A delivery chassis has an open bay in its middle for a sliding battery. This member closes the bottom edge of the bay on each side.

- It spans 862 mm between the facing sides of two upright 40 mm square posts, and lies flush with them.
- A plastic side skirt is held from below by three M6 screws: one at mid-length and one 350 mm to each side, all 10 mm outboard of the member's centre line. Only the underside can be reached.
- The floor sheet rests on the inboard half of its top.
- On one side a battery trolley hooks on at mid-length. Allow 1.1 kN downward.
- Road spray and salt reach it; no water may stay inside.
- 800 a year.

The trolley's load is the largest. At mid-span it gives 1.1 kN x 862 / 4 = 237 N m. A 40 x 40 x 2 mm box tube in S355 takes that at under 80 MPa, even with a screw hole in its lower wall. Its width matches the posts, so the weld runs round flush faces.

The piece is sawn square to 862 mm. Three 9 mm holes go through the bottom wall only and take M6 rivet nuts, which are set from outside. Welding closes both ends, so two 8 mm drains let dip coat in and water out. They sit 40 mm from the ends and 8 mm inboard of the centre line, clear of the screw row.

The part in CadQuery (millimetres):

```python
"""Sill."""

import cadquery as cq

SIDES = (-1, 1)  # right, left
MID_Y = 37  # hatch, screws and sensors are centred on MID_Y
SILL_SCREW_Y = (MID_Y - 350, MID_Y, MID_Y + 350)
SILL_SCREW_X = 476
TUBE, TUBE_WALL, TUBE_R = 40, 2, 1  # inside radius
NUT_HOLE = 9
DRAIN_HOLE, DRAIN_AT = 8, 40  # closed tubes take in the dip coat and drain through holes near their ends
POST_X = 466
BAY = 862

bore = (
    cq.Workplane("XY")
    .box(BAY, TUBE - 2 * TUBE_WALL, TUBE - 2 * TUBE_WALL)
    .edges("|X")
    .fillet(TUBE_R)
)
bottom = cq.Workplane("XY", origin=(0, 0, -TUBE / 2))
screws = (
    bottom.pushPoints([(y - MID_Y, POST_X - SILL_SCREW_X) for y in SILL_SCREW_Y])
    .circle(NUT_HOLE / 2)
    .extrude(TUBE_WALL + 1)
)
drains = (
    bottom.pushPoints([(s * (BAY / 2 - DRAIN_AT), 8) for s in SIDES])
    .circle(DRAIN_HOLE / 2)
    .extrude(TUBE_WALL + 1)
)

result = (
    cq.Workplane("XY")
    .box(BAY, TUBE, TUBE)
    .edges("|X")
    .fillet(TUBE_R + TUBE_WALL)
    .cut(bore)
    .cut(screws)
    .cut(drains)
)
```
